A 3 kg resist pump stands 93.5 mm off the left wall of a spin coater's cabinet, on a shelf that also carries its two air regulators, 0.6 kg together. From the pump's axis and foot, a 28 mm stem and, 24 mm behind it, a 12 mm throttle reach down through the shelf, M4 screws enter the 86 mm body from below 38 mm in front and behind, and the wall offers M4 nuts 30 mm in front and behind, 82 and 110 mm up. The regulators hang 38 mm beyond a vertical face that lies 47 mm to the right, on 40 mm wide brackets centred 30 mm behind the axis, with M4 screws 24 mm apart, 11 and 27 mm down; a cabinet post begins 48 mm in front, resist and solvent may drip on the shelf, and 80 are made a year.

Resist and solvent can drip here, which speaks for bare 304 rather than a coating. One 3 mm sheet, laser cut and bent twice, makes wall leg, shelf and regulator face, with nothing to weld.

Pump and regulators load the wall bend with 29 N × 93.5 mm + 6 N × 178.5 mm = 3.8 N m. Over 99 mm of width that is about 25 MPa, so the sheet is amply strong.

The shelf reaches 47 mm forward, 1 mm short of the cabinet post, and 52 mm back, just past the regulators' brackets. The wall leg rises 120 mm to take in both rows of nuts. The outer leg hangs down 36 mm, 9 mm past the lower bracket screws, and has holes for pressed-in M4 nuts. These must be hardened stainless clinch nuts made for stainless sheet, as ordinary steel ones are too soft to bite into 304. The upper two holes end only 2.3 mm from the bend, less than the sheet's thickness, and bending would pull them out of round if they were cut to size first. So they are laser cut as 4 mm pilots and drilled to 5.4 mm after bending.

Stem and throttle pass through holes of 29 and 13 mm, each with 0.5 mm of play all round. Between the two holes 3 mm of sheet remains.

CAD program (FreeCAD, mm):

```python
"""Left pump shelf."""

import math
import FreeCAD as App
import Part
from FreeCAD import Vector

DOWN = Vector(0, 0, -1)
ORIGIN = Vector(0, 0, 0)
THIN, THICK = 1.5, 2
CLEAR = {3: 3.4, 4: 4.5, 5: 5.5, 6: 6.6}
CLINCH_HOLE = 5.4
CAB_W = 824
SKIN = 19
INNER_X = CAB_W / 2 - SKIN - THIN
REG_SEAT = 20
REG_SCREW = 43
REG_PITCH = 24
PUMPS = [(-298, -222, -1, 0), (-298, -60, -1, -40), (344, 85, 1, 180)]
STEM_D = 28
PUMP_CIRCLE = 76
PUMP_AIR = 24
SHELF_Y, SHELF_END, SHELF_T = (-47, 52), 47, 3
SHELF_SCREWS = [(y, z) for y in (-30, 30) for z in (82, 110)]
PUMP_REG_Y, PUMP_REG_Z = 30, (10, -48)


def circle(d, count, start=0):
    turns = [math.radians(start + 360 * k / count) for k in range(count)]
    return [Vector(d / 2 * math.cos(a), d / 2 * math.sin(a), 0) for a in turns]


def drill(shape, d, depth, points, way):
    return shape.cut([Part.makeCylinder(d / 2, depth, p, way) for p in points])


def bend(shape, corners, r):
    """Round the edges along y that pass through the (x, z) corners."""
    edges = [
        e for e in shape.Edges
        if e.BoundBox.YLength > 1
        and any(math.hypot(e.CenterOfMass.x - x, e.CenterOfMass.z - z) < 0.01 for x, z in corners)
    ]
    return shape.makeFillet(r, edges)


def pump_regulator_screws(x):
    heights = (PUMP_REG_Z[0] + REG_SEAT + THICK - REG_SCREW, PUMP_REG_Z[1] - REG_SEAT - THICK + REG_SCREW)
    return [Vector(x, PUMP_REG_Y + side * REG_PITCH / 2, z) for z in heights for side in (-1, 1)]


x = PUMPS[0][0]
side = -1

wall, end, t = side * INNER_X - x, -side * SHELF_END, SHELF_T
wall_in, end_in = wall - side * t, end + side * t

# Folded sheet: wall flange up, shelf, end flange down
outline = [
    (wall, 120), (wall, -t), (end_in, -t), (end_in, -36),
    (end, -36), (end, 0), (wall_in, 0), (wall_in, 120),
]
points = [Vector(px, SHELF_Y[0], pz) for px, pz in outline]
profile = Part.Face(Part.makePolygon(points + points[:1]))
shelf = profile.extrude(Vector(0, SHELF_Y[1] - SHELF_Y[0], 0))
shelf = bend(shelf, [(wall_in, 0), (end_in, -t)], t)
shelf = bend(shelf, [(wall, -t), (end, 0)], 2 * t)

shelf = drill(shelf, STEM_D + 1, t, [ORIGIN], DOWN)
shelf = drill(shelf, 13, t, [Vector(0, PUMP_AIR, 0)], DOWN)
shelf = drill(shelf, CLEAR[4], t, circle(PUMP_CIRCLE, 2, 90), DOWN)
shelf = drill(shelf, CLEAR[4], t, [Vector(wall, y, z) for y, z in SHELF_SCREWS], Vector(-side, 0, 0))
shelf = drill(shelf, CLINCH_HOLE, t, pump_regulator_screws(end), Vector(side, 0, 0))  # upper two: laser cut 4, drilled to size after bending

result = shelf
Part.show(result)
```
